- First gear on the drive motor of a small toy vehicle; two drives each, so 200,000 a year.
- Datum: the motor's front face, on its shaft.
- Shaft: steel, 2.0 across, knurled, reaching 7.0. A boss 6.1 across and 1.6 high surrounds its root.
- Mating wheel: 34 teeth, module 0.5, 20 degrees, shifted in by 0.4 module; 10.5 from the shaft, between 1.8 and 4.4. The ratio must be 4.25 to 1.
- The case's cover is at 7.7.
- Motion: 10,500 rpm at 0.7 mN m; 1.5 mN m when the vehicle is held. Both directions, greased, and it should be quiet.

A ratio of 4.25 against 34 teeth asks for 8 teeth. That is few, so they are shifted out by 0.4 module, which thickens their roots and suits the wheel's inward shift.

The load is light: 1.5 mN m on a 2 mm pitch radius is 0.75 N. Noise and grip on the shaft matter more. Moulded acetal is quiet, and its spring lets it be pressed on without a screw or glue. The bore is 1.98 on the 2.0 shaft, and the knurl bites into it. Between bore and tooth roots there is only 0.58 of plastic, so the fit can't be much tighter.

The wheel needs just 2.6 of tooth width, but the pinion is 5.2 long, from 1.8 to the shaft's end. The extra length is all grip. A lead-in at the bore's mouth starts it straight, and it is pressed on until both ends are flush.

CAD program (FreeCAD, mm):

```python
"""Motor pinion, about z from its inner end, which lies 1.8 in front of the motor's face."""

import FreeCAD as App
import Part
from FreeCAD import Vector
from math import acos, copysign, cos, degrees, pi, radians, sin, tan

PRESS_D = 1.98
MODULE, TOOTH_SHIFT, BACKLASH, ROOT_ROUND = 0.5, 0.4, 0.1, 0.12
MOTOR_TEETH = 8
GEAR_LEVEL = 1.8
DC_MOTOR_SHAFT_L = 7  # shaft's end from the front


def polar(r, angle, z):
    return Vector(r * cos(radians(angle)), r * sin(radians(angle)), z)


def bore(d, a, b):
    """The bore for a pin or shaft, with its lead-in at a."""
    corners = [(0, a), (d / 2 + 0.3, a), (d / 2, a + copysign(0.4, b - a)), (d / 2, b), (0, b), (0, a)]
    face = Part.Face(Part.makePolygon([Vector(r, 0, z) for r, z in corners]))
    return face.revolve(Vector(0, 0, 0), Vector(0, 0, 1), 360)


def tip_radius(teeth):
    return MODULE * (teeth / 2 + (0.85 + TOOTH_SHIFT if teeth < 12 else 1 - TOOTH_SHIFT))


def toothed(teeth, a, b):
    """Involute teeth at 20 degrees, with rounded roots; pinions are shifted out and wheels in by the same amount."""
    shift, pressure = TOOTH_SHIFT if teeth < 12 else -TOOTH_SHIFT, radians(20)
    pitch = MODULE * teeth / 2
    base, root, tip = pitch * cos(pressure), pitch + MODULE * (shift - 1.25), tip_radius(teeth)

    def involute(angle):
        return tan(angle) - angle

    def half(r):
        thickness = MODULE * (pi / 2 + 2 * shift * tan(pressure)) - BACKLASH / 2
        return degrees(thickness / (2 * pitch) + involute(pressure) - involute(acos(min(base / r, 1))))

    heel = root + ROOT_ROUND
    foot, edges = max(base, heel), []
    middle = (foot + tip) / 2
    for k in range(teeth):
        def at(r, way, step=0):
            return polar(r, 360 * (k + step) / teeth + way * half(r), a)

        if foot > heel:
            edges.append(Part.LineSegment(at(heel, -1), at(foot, -1)).toShape())
        edges.append(Part.Arc(at(foot, -1), at(middle, -1), at(tip, -1)).toShape())
        edges.append(Part.LineSegment(at(tip, -1), at(tip, 1)).toShape())
        edges.append(Part.Arc(at(tip, 1), at(middle, 1), at(foot, 1)).toShape())
        if foot > heel:
            edges.append(Part.LineSegment(at(foot, 1), at(heel, 1)).toShape())
        edges.append(Part.Arc(at(heel, 1), at(root, 0, 0.5), at(heel, -1, 1)).toShape())
    return Part.Face(Part.Wire(edges)).extrude(Vector(0, 0, b - a))


def make_motor_pinion():  # pressed on until it is flush with the shaft's end
    length = DC_MOTOR_SHAFT_L - GEAR_LEVEL
    return toothed(MOTOR_TEETH, 0, length).cut(bore(PRESS_D, 0, length))


result = make_motor_pinion()
Part.show(result)
```
